Under the lowest rail in a machine cabinet's side wall there's an open gap of 93 mm down to the deck, and fingers could reach moving slides through it. The deck is cut away at the front: for the first 45 mm behind the cabinet's front face the floor is open, from 240 mm inside this wall to well outside it. We want that gap closed over 455 mm, from the cabinet's front face to the far side of the first post, without hiding what happens inside. The rail is 30 mm high, with its middle 108 mm above the deck and an M6 slot along its outer face. It's free for screws from 30 to 425 mm behind the cabinet's front. Temperatures outdoors swing by some 40 K. Two a year.

A guard that you can see through and kick is a job for polycarbonate, here 5 mm thick and routed from sheet. It hangs outside the rail, 455 mm long and 121 mm high. The top is flush with the rail's upper edge, and the bottom stops 2 mm above the deck: too narrow for a finger, yet clear of the paint. That holds only from 45 mm behind the cabinet's front. Ahead of that there's no deck, and a hand can pass under the skirt and up to the slides, so the skirt alone doesn't close the gap. The deck's designer is therefore asked to carry the deck forward to the cabinet's front by a tongue of its own sheet, 45 mm long and 247 mm wide, which ends under the skirt's outer face. Only with that tongue is the gap down to 2 mm over the whole 455 mm.

Two holes at the rail's mid-height, 60 mm from each end, land on the free part of the slot. Polycarbonate grows about 0.065 mm per metre and kelvin, so over the 335 mm between holes 40 K makes 0.9 mm. The holes are therefore 10 mm, round 8 mm spacer bushes that take the screws' clamping force. On the bare rail the bushes would sink in: the slot is 6.2 mm wide, so each bears on only some 6 mm² of its lips. An M6 screw at 5 N m pulls about 4.2 kN, which makes 700 MPa on aluminium that yields near 200. Each bush therefore stands on a steel washer, 12 mm wide and 1.6 mm thick, between it and the rail. That spreads the load over some 42 mm², at 100 MPa, and takes M6 x 16 screws. The skirt stands 1.6 mm off the rail. The corners have 3 mm radii.

The model, in CadQuery:

```python
"""Side skirt."""

import cadquery as cq

SIDES = (-1, 1)
SHEET = 2
DECK = 322
PROFILE = 30
HALF = PROFILE / 2
PANE_T = 5
MID_X = -162
RIGHT_X = 85
SIDE_Y = (440, 790)
LOW_Z = 430
BUSH_SLEEVE = 8
ROOF_HOLE = BUSH_SLEEVE + 2  # leaves the skirt room to grow
SKIRTS = ((MID_X - 10, RIGHT_X + HALF), (0, SIDE_Y[0] + HALF))
SKIRT_END = 60


def skirt(a, b):
    """Hangs on the outer face of a rail, 1.6 off it on washers. Its origin lies on the skirt's inner face, at the rail's mid-height and halfway along the skirt; x runs along the rail, y up and z outward."""
    half = (b - a) / 2
    y0, y1 = DECK + SHEET - LOW_Z, HALF
    return (
        cq.Workplane("XY")
        .center(0, (y0 + y1) / 2)
        .rect(2 * half, y1 - y0)
        .extrude(PANE_T)
        .edges("|Z")
        .fillet(3)
        .faces(">Z")
        .workplane(origin=(0, 0, 0))
        .pushPoints([(s * (half - SKIRT_END), 0) for s in SIDES])
        .hole(ROOF_HOLE)
    )


result = skirt(*SKIRTS[1])
```
